We need the stationary conductor of a breaker pole. It carries 10 A from the coil to a contact tip, and leads the arc from there onto splitter plates in faults up to 10 kA.

Datum: the centre of a 3 mm housing post that locates it; X towards the splitters, Y up. The post's draft takes it from 2.93 to 2.81 mm across the 7 mm between the shields.

- Tip: 5 mm across, 4 high, seated facing -X at X = -2.55, centred on Y = 2.4.
- Top splitter: upper face at Y = 3.4, from X = 7.65 to 25.65. The end wall is at 25.75.
- Steel yoke: rests on this piece at Y = 5.2. Its upright begins at X = 3.15.
- Coil lead: 1.3 mm wire along X at Y = 7.1, starting at X = -0.35, its near side 3.5 mm from the mid-plane.
- Ceramic shields: 3.55 mm either side of the mid-plane.

The arc must find no break on its way. Yearly need: 600,000.

One copper strip, 1 mm thick and 7 mm wide, can be lead, contact seat and arc horn at once, so the arc crosses no joint. It is stamped and bent in a progressive die with 1 mm inside radii. The width leaves 0.05 mm to each shield and brings the strip's edge against the coil lead for welding.

From the top leg, which ends 0.9 mm short of the yoke's upright, the strip turns down. This front leg is flat from Y = -0.6 to 5.6, enough for the 4 mm tip. It then hooks under the post, with 0.09 to 0.2 mm of play as the post tapers, which locates the contact.

From there it slopes up into a straight horn. The horn's top is at Y = 5.2, where the yoke is brazed on. Its underside is 0.8 mm above the first splitter, which makes one more arc gap. It ends 0.1 mm before the wall.

The part in FreeCAD (millimetres):

```python
"""Fixed contact. The centre of the housing post, the brief's datum, is at X = -3.65, Y = 26.6 here."""

import math
import FreeCAD as App
import Part
from FreeCAD import Vector

BEND_R = 1
STRIP_T, STRIP_W = 1, 7
FIXED_PATH = [(-1.4, 33.7), (-5.7, 33.7), (-5.7, 24.5), (-1.8, 24.5), (3, 31.3), (22, 31.3)]


def strip_side(points, offset, radius):
    """Edges of the path with its corners rounded to radius, moved to its left by offset."""
    up = Vector(0, 0, 1)
    directions = [(b - a).normalize() for a, b in zip(points, points[1:])]
    normals = [up.cross(d) for d in directions]
    edges = []
    last = points[0] + normals[0] * offset
    for i in range(1, len(points) - 1):
        before, after = directions[i - 1], directions[i]
        turn = math.copysign(before.getAngle(after), before.cross(after).z)
        setback = radius * math.tan(abs(turn) / 2)
        side = math.copysign(radius, turn)
        middle_normal = (normals[i - 1] + normals[i]).normalize()
        tangent = points[i] - before * setback
        centre = tangent + normals[i - 1] * side
        start = tangent + normals[i - 1] * offset
        middle = centre + middle_normal * (offset - side)
        end = points[i] + after * setback + normals[i] * offset
        edges.append(Part.LineSegment(last, start).toShape())
        edges.append(Part.Arc(start, middle, end).toShape())
        last = end
    edges.append(Part.LineSegment(last, points[-1] + normals[-1] * offset).toShape())
    return edges, points[0] + normals[0] * offset, points[-1] + normals[-1] * offset


def bent_strip(path, thickness, width, radius=BEND_R):
    points = [Vector(x, y, -width / 2) for x, y in path]
    middle_radius = radius + thickness / 2
    left, left_start, left_end = strip_side(points, thickness / 2, middle_radius)
    right, right_start, right_end = strip_side(points, -thickness / 2, middle_radius)
    outline = left + [Part.LineSegment(left_end, right_end).toShape()]
    outline += right[::-1] + [Part.LineSegment(right_start, left_start).toShape()]
    return Part.Face(Part.Wire(outline)).extrude(Vector(0, 0, width))


contact = bent_strip(FIXED_PATH, STRIP_T, STRIP_W)

result = contact
Part.show(result)
```
